This flange turns an instrument on an ultra-high-vacuum chamber. Heights are from the fixed seal land below.

- Three PTFE face seals, 4 mm wide with bores of 112, 131 and 150 mm, rub on its underside at 3.1 mm. Each space between them is pumped from one point, the inner one hardest.
- Outside lies a steel bearing of 160 mm bore and C3 clearance; its inner ring, 165.6 mm across, spans 7 to 15 mm.
- A clamping ring and a worm wheel of 142 mm bore go on above, with eight M3 and eight M4 screws on 151 mm.
- The instrument's CF100 flange seats at 26 mm: sixteen M8 bolts on 130.3 mm, which reach 10 mm in, knife edge 115.3 mm.
- A fixed sleeve, 101.6 by 104.6 mm, rises to 13 mm; keep its bore clear.

It carries 3.9 kN and is baked at 150 °C. Our lathe can't cut knife-edge flanks. Sixty a year.

The rotor is turned from a forged ring of 304L, which bakes cleanly, and its underside is lapped for the seals.

A lip 165 mm across meets only the bearing's inner ring. Its height of 3.9 mm sets the seal gap: 7 − 3.9 = 3.1 mm. The bearing's seat is 159.92 mm, because 304L outgrows bearing steel in the bake by about 160 × 5.3 × 10⁻⁶ × 130 = 0.11 mm. That is 0.03 mm more than the seat's play of 0.08 mm; the bearing's C3 clearance takes the rest. The shoulder ends 0.2 mm below the ring's top, so the clamping ring presses on the bearing.

Two channels 5 mm wide lead gas round to the pumps. The inner one is 4 mm deep. The outer one is only 1.5 mm, since the M4 holes above it end 2.7 mm from the underside. All screw holes are blind, so none leads into vacuum.

A recess of 106 mm leaves 0.7 mm round the sleeve. The knife edge's flank is ball-milled, which leaves a root radius of 0.5 mm.

The part in CadQuery (millimetres):

```python
"""Rotor. The turning flange: its lapped seal face on z = 0, 3.1 above the fixed seal land, a tapped CF100 face above.

Names that end in _H are heights above a datum 20 below that land.
"""

from math import radians, tan
import cadquery as cq

# screws: thread diameter, length, depth of the thread in a blind hole
CF100_CIRCLE, CF100_BOLTS = 130.3, 16
CF100_RECESS, CF100_KNIFE = 120.6, 115.3
CF100_BOLT = (8, 30, 13.5)  # the user's, through a standard flange of 20; a longer one bottoms
KNIFE_TIP, KNIFE_FLOOR, KNIFE_FLANK = 0.65, 1.2, 20
KNIFE_ROOT_R = 0.5  # between flank and wall, left by a ball mill
LEAK_GROOVE_W, LEAK_GROOVE_DEEP = 1.5, 1.3
INNER_RETAINER_SCREW = (3, 8, 6)
WHEEL_SCREW = (4, 12, 7)
PITCH = {2: 0.4, 2.5: 0.45, 3: 0.5, 4: 0.7, 5: 0.8, 6: 1, 8: 1.25, 10: 1.5}
TAP_DRILL = {2: 1.6, 2.5: 2.05, 3: 2.5, 4: 3.3, 5: 4.2, 6: 5, 8: 6.8, 10: 8.5}
DRILL_POINT = 140
EDGE = 0.5  # chamfer of edges and lead-ins
SLIP = 0.04  # play of pilots and journals, taken off the shaft
BORE = 101.6
LAND_H = 20
BOLT_STEP = 360 / CF100_BOLTS
SEAL_BORES = (112, 131, 150)
SEAL_GAP = 3.1
CHANNEL_W, CHANNEL_DEPTHS = 5, (4, 1.5)  # in the rotor, over each pumped space; the inner one passes 0.12 l/s each way round
CHANNEL_RADII = [(bore - CHANNEL_W) / 2 for bore in SEAL_BORES[1:]]
LINER_H = 33
LINER_WALL = 1.5
LINER_PLAY = 0.7
TOP_H, NECK_D = 46, 142
ROTOR_GROOVE_ANGLE = -2.5 * BOLT_STEP
ROTOR_H = LAND_H + SEAL_GAP
BEARING_BORE = 160
BEARING_W = 8
BEARING_H = 27
BEARING_PLAY = 0.08  # in a bake the rotor outgrows the bearing by 0.11; its C3 clearance takes the rest
BEARING_TOP_H = BEARING_H + BEARING_W
INNER_SHOULDER_D = 165
NIP = 0.2  # each retainer stands this far off its seat, so that it clamps even a bearing ring 0.12 under width
SHOULDER_H = BEARING_TOP_H - NIP
WHEEL_CIRCLE = 151
WHEEL_SCREWS = 8
WHEEL_SCREW_ANGLE = BOLT_STEP / 2


def turned(*points):
    """A turned piece through points (radius, z)."""
    return cq.Workplane("XZ").polyline(points).close().revolve(360, (0, 0, 0), (0, 1, 0))


def knife_edge(recess, knife, face):
    """The cutter of a CF gasket recess in the face at z = face, which looks up."""
    slope = tan(radians(KNIFE_FLANK))
    depths = [(0, 0), (recess / 2, 0), (recess / 2, KNIFE_TIP + slope * (recess - knife) / 2), (knife / 2, KNIFE_TIP),
              (knife / 2 - slope * (KNIFE_FLOOR - KNIFE_TIP), KNIFE_FLOOR), (0, KNIFE_FLOOR)]
    cutter = turned(*[(radius, face - depth) for radius, depth in depths])
    return cutter.edges("<Z").fillet(KNIFE_ROOT_R)


def tapped(screw):
    """A blind tapped hole, down from z = 0, drilled two pitches deeper than its thread."""
    d, _, thread = screw
    drill = TAP_DRILL[d] / 2
    depth = thread + 2 * PITCH[d]
    return turned((0, 0), (d / 2, 0), (d / 2, -thread), (drill, -thread), (drill, -depth),
                  (0, -depth - drill / tan(radians(DRILL_POINT / 2))))


def tapped_circle(screw, circle, count, angle, face):
    """Tapped holes on a bolt circle, down from z = face."""
    hole = tapped(screw).val()
    return (
        cq.Workplane("XY", origin=(0, 0, face))
        .polarArray(circle / 2, angle, 360, count)
        .eachpoint(lambda loc: hole.moved(loc), True)
    )


lip, seat, neck = INNER_SHOULDER_D / 2, (BEARING_BORE - BEARING_PLAY) / 2, (NECK_D - SLIP) / 2
ledge, top = BEARING_H - ROTOR_H, TOP_H - ROTOR_H
shoulder = SHOULDER_H - ROTOR_H

rotor = turned((BORE / 2, 0), (lip - EDGE, 0), (lip, EDGE), (lip, ledge), (seat, ledge), (seat, shoulder - EDGE),
               (seat - EDGE, shoulder), (neck, shoulder), (neck, top - EDGE), (neck - EDGE, top), (BORE / 2, top))
rotor = rotor.cut(knife_edge(CF100_RECESS, CF100_KNIFE, top))

for radius, depth in zip(CHANNEL_RADII, CHANNEL_DEPTHS):  # pumping channels
    rotor = rotor.cut(
        cq.Workplane("XY").circle(radius + CHANNEL_W / 2).circle(radius - CHANNEL_W / 2).extrude(depth)
    )

rotor = rotor.cut(
    cq.Workplane("XY").circle(BORE / 2 + LINER_WALL + LINER_PLAY).extrude(LINER_H + LINER_PLAY - ROTOR_H)
)
rotor = rotor.cut(tapped_circle(CF100_BOLT, CF100_CIRCLE, CF100_BOLTS, 0, top))

# leak-check grooves
rotor = rotor.cut(
    cq.Workplane("XY", origin=(0, 0, top))
    .polarArray(CF100_RECESS / 2 - EDGE, ROTOR_GROOVE_ANGLE, 360, 2)
    .rect(neck, LEAK_GROOVE_W, centered=(False, True))
    .extrude(-LEAK_GROOVE_DEEP)
)

# screws of wheel and inner retainer
rotor = rotor.cut(tapped_circle(WHEEL_SCREW, WHEEL_CIRCLE, WHEEL_SCREWS, WHEEL_SCREW_ANGLE, shoulder))
rotor = rotor.cut(tapped_circle(INNER_RETAINER_SCREW, WHEEL_CIRCLE, WHEEL_SCREWS, -WHEEL_SCREW_ANGLE, shoulder))

result = rotor
```
